A door stay is a flat arm, 6 mm thick, that turns on a pin on the door and slides on a pin on the frame. When the door is fully open, the arm drops and locks. One design of bush must serve as both pins.

- Datum: the flat shelf on which the bush is bolted by an M8 bolt. On the door it stands upright; on the frame it hangs upside down, with the arm below the shelf. The frame's shelf is 6 mm higher than the door's. When the arm drops, the pins are 455 mm apart, and the door's shelf lies under the arm for the first 102 mm.
- The arm has a 12.3 mm hole for the door's pin and a slot of the same width, 284 mm of travel, for the frame's. The slot ends in an 18.9 mm eye.
- At the eye the arm must drop by its own weight, be held both ways, and not fall off. Lifting it frees the door.
- Load 2.1 kN, square to the axis.
- On the door, bush and 5.3 mm bolt head pass under a stop 20 mm from the shelf.
- Outdoors, unlubricated. 360 a year.

Next to the shelf is a 12 mm neck, on which the arm turns or slides with 0.3 mm of play. It is 7.6 mm long for a 6 mm arm, so the bolt clamps the bush hard and the arm stays free.

Then comes an 18 mm collar, 3 mm high. It can't enter the 12.3 mm slot, so it carries the sliding arm from below. At the 18.9 mm eye the arm drops over it, and the door is held in both directions until someone lifts the arm.

Last is a 26 mm rim, 2 mm thick, which the eye can't pass. It catches the arm.

The neck's 1.6 mm of spare height is what lets the arm get down to the rim. As it drops, the arm tips over the end of the door's shelf, until it meets the collar of the door's pin, 9 mm behind that pin's axis. At the frame it can sink by up to 1.6 × (455 - 102) / (102 + 9) = 5.1 mm, and the rim is 4.6 mm down, so it lands on the rim. With only 0.6 mm to spare, the arm would sink by 0.6 × (455 - 102) / (102 + 9) = 1.9 mm, and the rim would be 3.6 mm down. The eye would then grip 1.3 mm of the collar instead of 3, and a gust would press it with 2100 / ((18 - 12.3) × 1.3) = 283 MPa, past the steel's yield.

A gust that shuts the door presses the collar on the eye's shoulders beside the slot. With the arm fully down that is 2100 / ((18 - 12.3) × 3) = 123 MPa, about half the steel's yield of some 240 MPa. With its bolt head the bush is 17.9 mm high, which leaves 2.1 mm under the stop.

It is turned from 303 bar round an 8.4 mm bore, and needs no plating that the arm would wear off.

The part in build123d (millimetres):

```python
"""Stay bush."""

from build123d import *

ARM_T = 6
STAY_BOLT_HOLE = 8.4
# The neck is 1.6 longer than the arm is thick, so that the arm can tip down to the rim.
STAY_NECK, STAY_COLLAR, STAY_RIM = (12, ARM_T + 1.6), (18, ARM_T + 4.6), (26, ARM_T + 6.6)  # the bush's steps: diameter, end


def outline(points, on=Plane.XY):
    """A sketch through corners (x, y) or (x, y, radius)."""
    if sum(a[0] * b[1] - b[0] * a[1] for a, b in zip(points, points[1:] + points[:1])) < 0:
        points = points[::-1]
    with BuildSketch(on) as sketch:
        Polygon(*[p[:2] for p in points], align=None)
        for x, y, radius in [p for p in points if len(p) == 3 and p[2]]:
            fillet(sketch.vertices().sort_by_distance((x, y))[0], radius)
    return sketch.sketch


def turned(profile, on=Plane.XY, mode=Mode.ADD):
    """Revolves corners (radius, z) about the plane's z axis."""
    revolve(outline(profile, Plane(on.origin, on.x_dir, -on.y_dir)), Axis(on.origin, on.z_dir), mode=mode)


def stepped(start, steps, on=Plane.XY, mode=Mode.ADD, bore=0):
    """A shaft or bore from start through steps (diameter, end)."""
    profile = [(bore / 2, start)]
    for d, end in steps:
        profile += [(d / 2, profile[-1][1]), (d / 2, end)]
    turned(profile + [(bore / 2, steps[-1][1])], on, mode)


with BuildPart() as part:
    stepped(0, [STAY_NECK, STAY_COLLAR, STAY_RIM], bore=STAY_BOLT_HOLE)

result = part.part
```
